- Passes the drive torque from a steel shaft into a mower's polypropylene wheel: up to 4.5 N m, both ways, with frequent reversals.
- Shaft: 10 mm with one flat, 8.5 mm across. The flat begins at a step, z = 0.
- Wheel: its web bears at z = 11.5. Its moulded hub can take any non-round socket up to 23 mm across, from z = 1 to the web.
- Assembly: slides onto the shaft from its free end; the wheel then slides over it from the same side.
- Sits outside the shaft seal, in wet grass and fertiliser.
- 60,000 a year.

If the shaft's flat worked straight in polypropylene, its edge pressure would pass 90 MPa: 4,500 N mm over a half-width of 3.6 mm and 11.5 mm of length. The plastic would yield. Steel takes that pressure easily, and a hexagon 19 mm across flats spreads the torque over six faces at about 8 MPa.

The section is the same all along, so it suits pressing and sintering: flat and hexagon come out of the die without cutting. The length of 11.5 mm fills the room between the shaft's step and the web.

The bore is 0.08 mm larger than the shaft, because a zinc coating for the wet takes 0.016 mm of it. A 0.5 mm lead-in lies at the bore's inner end, where the shaft enters, and another round the hexagon's outer end, where the wheel comes on. Each ends in a 0.2 mm flat, so the punches have no feather edge.

The model, in CadQuery:

```python
"""Wheel driver. Carries the torque from the shaft's flat into the wheel's hexagon. Its lead-ins end in flats, so that the punches have no feather edge."""

import math
import cadquery as cq

LEAD = 0.5  # lead-in of the bore and of the hexagon
WHEEL_X = 162
WHEEL_WALL = 3.5
DISH_Z = 26
PAD_X = 141
BEARING_HUB_H = 31
SHAFT_D = 10
SHAFT_FLAT = 8.5
FLAT_FROM = BEARING_HUB_H + 1
SHAFT_END = WHEEL_X - PAD_X + DISH_Z
DRIVER_AF = 19
DRIVER_L = SHAFT_END - WHEEL_WALL - FLAT_FROM
DRIVER_PLAY = 0.08  # on the shaft, before its bore takes 0.016 of zinc flake


def hexagon(workplane, flats):
    return workplane.polygon(6, 2 * flats / math.sqrt(3))


def d_shape(workplane, d, across):
    """Section of a shaft with one flat, which faces +x."""
    x = across - d / 2
    y = math.sqrt((d / 2) ** 2 - x**2)
    return workplane.moveTo(x, y).threePointArc((-d / 2, 0), (x, -y)).close()


def hole(workplane, more):
    return d_shape(workplane, SHAFT_D + DRIVER_PLAY + 2 * more, SHAFT_FLAT + DRIVER_PLAY + 2 * more)


body = hexagon(cq.Workplane("XY"), DRIVER_AF).extrude(DRIVER_L - LEAD)
top = hexagon(cq.Workplane("XY", origin=(0, 0, DRIVER_L - LEAD)), DRIVER_AF - 2 * 0.2)
top = hexagon(top.workplane(offset=LEAD), DRIVER_AF - 2 * (0.2 + LEAD)).loft(ruled=True)

bore = hole(cq.Workplane("XY"), 0).extrude(DRIVER_L)
lead_in = hole(cq.Workplane("XY"), 0.2 + LEAD)
lead_in = hole(lead_in.workplane(offset=LEAD), 0.2).loft()

result = body.union(top).cut(bore).cut(lead_in)
```
